Four thin knives sweep across a die face and cut pellets. Design the hub that carries them; we make 200 machines a year.

Everything is measured from the shoulder on the driving shaft.
- Shaft: 15.95 mm, reaching 52 mm from the shoulder. Its cross slot is 6.2 mm wide and runs from 33 to 45. A 6 mm pin fixed in the hub, normally at 40, takes the drive.
- Spring: 21 mm outside, around the shaft. It pushes the hub's rear face, which normally lies at 26, with 31 to 43 N.
- Knives: flat on a face at 70. Each has two M4 screws, 5 and 13 mm along the knife, on a line 14.5 mm beside the axis. Heads are 7.6 mm.
- Pellets leave the die just outside a 53 mm circle.

The hub slides 4 mm back and 2 mm forward while it turns at up to 3000 rpm, with 1.3 N m, in steam and dough.

Steam and dough rule out plain steel, and the load is small, so the hub is turned from 304 stainless bar.

It is 44 mm long, from the spring to the knives' face. The 16 mm bore is reamed and 32 mm deep. It slides on the shaft with 0.05 mm of play, and the shaft's end never reaches its bottom, even with the hub 4 mm back. Beyond the bore the front stays solid, which keeps dough out.

The rear is 28 mm across: enough to seat the 21 mm spring and to grip the pin on both sides. The pin's hole is reamed 14 mm from the rear face.

The front 16 mm widen to 48 mm. That just takes in the heads of the outer screws, which reach 23.3 mm from the axis, and stays inside the ring of pellets. Eight M4 threads, 9 mm deep, end within this flange.

The model, in CadQuery:

```python
"""Knife hub. z = 0 is its rear face, normally 26 mm from the shaft's shoulder; z runs toward the knives."""

from math import cos, pi, sin
import cadquery as cq

SCREW_D = 4
PITCH = 0.7
THREAD_DEPTH = 9
KNIVES = 4
KNIFE_SCREWS = [(5, -14.5), (13, -14.5)]
HUB_L = 44
HUB_BORE = 16
HUB_PIN_Z = 14
HUB_PIN_D = 6

# Half section as (radius, z), with the square outer corners broken by 45 degrees
KNIFE_HUB = [
    (13, 0),
    (14, 1),
    (14, HUB_L - 16),
    (23, HUB_L - 16),
    (24, HUB_L - 15),
    (24, HUB_L - 1),
    (23, HUB_L),
    (0, HUB_L),
    (0, 34),
    (7.75, 34),
    (7.75, 32.0625),
    (7.8125, 32),
    (HUB_BORE / 2, 32),
    (HUB_BORE / 2, 1),
    (HUB_BORE / 2 + 1, 0),
]

HUB_HOLES = [(x * cos(a) - y * sin(a), x * sin(a) + y * cos(a)) for a in (2 * pi * k / KNIVES for k in range(KNIVES)) for x, y in KNIFE_SCREWS]

hub = cq.Workplane("XZ").polyline(KNIFE_HUB).close().revolve(360, (0, 0), (0, 1))

pin_hole = (
    cq.Workplane("YZ", origin=(0, 0, HUB_PIN_Z))
    .circle(HUB_PIN_D / 2)
    .extrude(HUB_L, both=True)
)
hub = hub.cut(pin_hole)

# Blind threads, drilled three pitches deeper
hub = (
    hub.faces(">Z")
    .workplane(origin=(0, 0, HUB_L))
    .pushPoints(HUB_HOLES)
    .cboreHole(SCREW_D - PITCH, SCREW_D, THREAD_DEPTH, depth=THREAD_DEPTH + 3 * PITCH)
)

result = hub
```
